- Fixed scale beside the turning dial of a rotary table. It must let the user split one dial division into steps of 10 seconds of arc.
- Dial: 49 mm across, 150 divisions of 2 minutes each, with its lines starting at the edge facing this ring, 0.4 mm away.
- Seat: a 29.97 mm spigot, 6 mm long, against a 36 mm shoulder. The ring must be adjustable round it and then stay put.
- No load beyond handling; coolant and oily fingers.
- 1,500 a year.

Two minutes in steps of 10 seconds means 12 parts. Twelve vernier divisions therefore span eleven on the dial: each is 2.4° x 11/12 = 2.2°. The 13 lines cover 26.4°, so they can be seen at one glance.

The ring is 49 mm across, flush with the dial, so that lines meet without a step. They start at the edge next to the dial, which stays sharp, and only the back edges are chamfered. Lines are 0.3 mm wide, with longer ones at the start, middle and end.

It is turned from free-cutting steel, 6 mm wide to match its spigot, then engraved and plated. An M3 set screw through the 9.5 mm wall, away from the scale, holds the setting.

The part in FreeCAD (millimetres):

```python
"""Vernier ring."""

import FreeCAD as App
import Part
from FreeCAD import Vector

EDGE = 0.5
TICK_DEPTH, TICK_WIDTH = 0.25, 0.3
VERNIER_W = 6
VERNIER_BORE = 30
VERNIER_ANGLE = 30
DIAL_D = 49
DIAL_DIVISIONS, VERNIER_DIVISIONS = 150, 12  # 2 minutes a division, read to 10 seconds
VERNIER_STEP = 360 / DIAL_DIVISIONS * (1 - 1 / VERNIER_DIVISIONS)
VERNIER_TICKS = [(VERNIER_ANGLE + k * VERNIER_STEP, -2.5 if k % 6 else -4) for k in range(VERNIER_DIVISIONS + 1)]


def engrave(shape, d, z, ticks):
    """Scale lines, each (angle, length), that start at the edge z."""
    r = d / 2
    points = [
        Vector(r - TICK_DEPTH, 0, z),
        Vector(r + TICK_DEPTH, -TICK_WIDTH, z),
        Vector(r + TICK_DEPTH, TICK_WIDTH, z),
    ]
    vee = Part.Face(Part.makePolygon(points + points[:1]))
    return shape.cut([vee.extrude(Vector(0, 0, length)).rotated(Vector(0, 0, 0), Vector(0, 0, 1), angle)
                      for angle, length in ticks])


ring = Part.makeCylinder(DIAL_D / 2, VERNIER_W)
ring = ring.cut(Part.makeCylinder(VERNIER_BORE / 2, VERNIER_W))
ring = ring.makeChamfer(EDGE, [e for e in ring.Edges if abs(e.CenterOfMass.z) < 0.001])
ring = ring.cut(Part.makeCylinder(3 / 2, DIAL_D, Vector(0, 0, VERNIER_W / 2), Vector(-1, 0, 0)))  # set screw
ring = engrave(ring, DIAL_D, VERNIER_W, VERNIER_TICKS)

result = ring
Part.show(result)
```
